Glass slides are lowered by hand into a plastic tray and stand there on a long edge. This part lies beneath one row of 50 and keeps the glass off the hard floor.

- Floor of the row: 202.3 x 77.2 mm, with a 0.3 mm fillet round its edge.
- Ribs along both long sides leave a clear strip 64.5 mm wide, centred.
- Slides are 75 to 76.2 mm long, stand across the strip and are up to 26 mm high. A card lies 28.45 mm above the floor; keep 1 mm or more free over the slides.
- Load: 50 slides of 4.7 g, 2.3 N in all.
- It must stay down when the box is turned over. The place is dry, at 0 to 60 °C.
- 200,000 a year.

Height is the tight limit: 28.45 less 26 and 1 leaves 1.45 mm for the liner. I use granulated cork sheet, 1 mm thick including its adhesive back. It gives under a glass edge, and the load of 0.05 N a slide hardly marks it. The adhesive holds it down in an inverted box without any clips or ledges.

The outline is a plain rectangle, 201.6 x 64 mm. That leaves 0.25 mm to the ribs on each side and 0.3 mm at the ends, just enough to stay off the floor's fillet. Slides overhang it by about 6 mm at each end, which does no harm to a stiff piece of glass.

A steel-rule die cuts it from the sheet in one stroke. Corner radii of 0.5 mm suit the bent rule.

The part in FreeCAD (millimetres):

```python
"""Cork liner."""

import FreeCAD as App
import Part
from FreeCAD import Vector

CORK_L, CORK_W, CORK_T, CORK_R = 201.6, 64, 1, 0.5

liner = Part.makeBox(CORK_L, CORK_W, CORK_T, Vector(-CORK_L / 2, -CORK_W / 2, 0))
corners = [e for e in liner.Edges if e.BoundBox.ZLength > CORK_T / 2]
liner = liner.makeFillet(CORK_R, corners)

result = liner
Part.show(result)
```
